A pulley is locked to its shaft by a slit cone that three screws draw into a tapered ring. You have the ring.

Datum: the pulley's flat end face, z = 0, outward positive. That face is 21.4 mm across. Around it, 0.5 mm lower, lies a thin guide ring that must not be loaded. The cone has 10° a side and would be 10.2 mm across at z = 8.4; it touches from z = 1.4 to 5.9. A plate on the cone begins at z = 8.4 and must not meet your piece before the cone is tight. The three M2.5 screws run parallel to the shaft at radius 7.5 mm, at 90°, 210° and 330°, into the pulley, and pull 2.1 kN together. The cone spreads the ring with up to 6.3 kN in total, and 1.25 N m passes through it. Stay within 36 mm diameter. 3,000 a year, in a dusty, damp machine.

The ring must be stiff, true and easy to drill, so it is turned from free-cutting steel 11SMnPb30. It is left bare, and needs a film of oil against rust.

Its taper matches the cone at 10° a side, from 7.2 mm at the pulley to 10.1 mm at the outer face. The outside is 24.6 mm. Beside a screw hole, 5.1 mm of wall remains over 4.5 mm of contact length, and the spreading force gives 6,300 / (2π × 23) = about 44 MPa there.

The outer face lies at z = 8.1, 0.3 mm short of the cone's plate, so the screws tighten the cone first.

The underside has a recess 22 mm across and 0.4 mm deep. The ring therefore bears on the pulley's end face, and its skirt stays 0.1 mm off the guide ring. The cone centres it, so the recess needs no close fit. The screws pass through 2.9 mm holes.

The model, in build123d:

```python
"""Clamp hub. Its recess goes loosely over the pulley's end; the cone centres it.
The pulley's end face, z = 0 in the brief, lies at z = PULLEY_END = 21.5 here."""

import math
from build123d import *

EDGE = 0.2
BELT_Z, BELT_W = 8.8, 11.2
RIM_T = 1
LIP_D, LIP_T = 21.4, 0.5
HUB_RECESS_D = LIP_D + 0.6
PULLEY_END = BELT_Z + BELT_W + RIM_T + LIP_T
CLAMP_D = 24.6
CLAMP_END = 29.6
DISC_GAP = 0.3
CONE_D = 10.2
CONE_ANGLE = 10
CLAMP_SCREW_R = 7.5
CLAMP_ANGLES = (90, 210, 330)
M25_CLEAR = 2.9


def polar(r, angle, z=0.0):
    return Vector(r * math.cos(math.radians(angle)), r * math.sin(math.radians(angle)), z)


def slope(length, angle):
    return abs(length) * math.tan(math.radians(angle))


def half_section(*corners):
    """A turned piece's section through (radius, z) corners."""
    with BuildSketch(Plane.XZ) as section:
        Polygon(*corners, align=None)
    return section.sketch


def circles(d, r, angles, z):
    with BuildSketch(Plane.XY.offset(z)) as pattern:
        with Locations(*(polar(r, a) for a in angles)):
            Circle(d / 2)
    return pattern.sketch


def cone_r(z):
    return CONE_D / 2 - slope(CLAMP_END + DISC_GAP - z, CONE_ANGLE)


outer, recess, foot = CLAMP_D / 2, HUB_RECESS_D / 2, PULLEY_END - LIP_T + 0.1
with BuildPart() as hub:
    revolve(half_section((cone_r(PULLEY_END), PULLEY_END), (recess, PULLEY_END), (recess, foot), (outer, foot), (outer, CLAMP_END - EDGE / 2),
                         (outer - EDGE / 2, CLAMP_END), (cone_r(CLAMP_END), CLAMP_END)), Axis.Z)
    extrude(circles(M25_CLEAR, CLAMP_SCREW_R, CLAMP_ANGLES, CLAMP_END), foot - CLAMP_END, mode=Mode.SUBTRACT)

result = hub.part
```
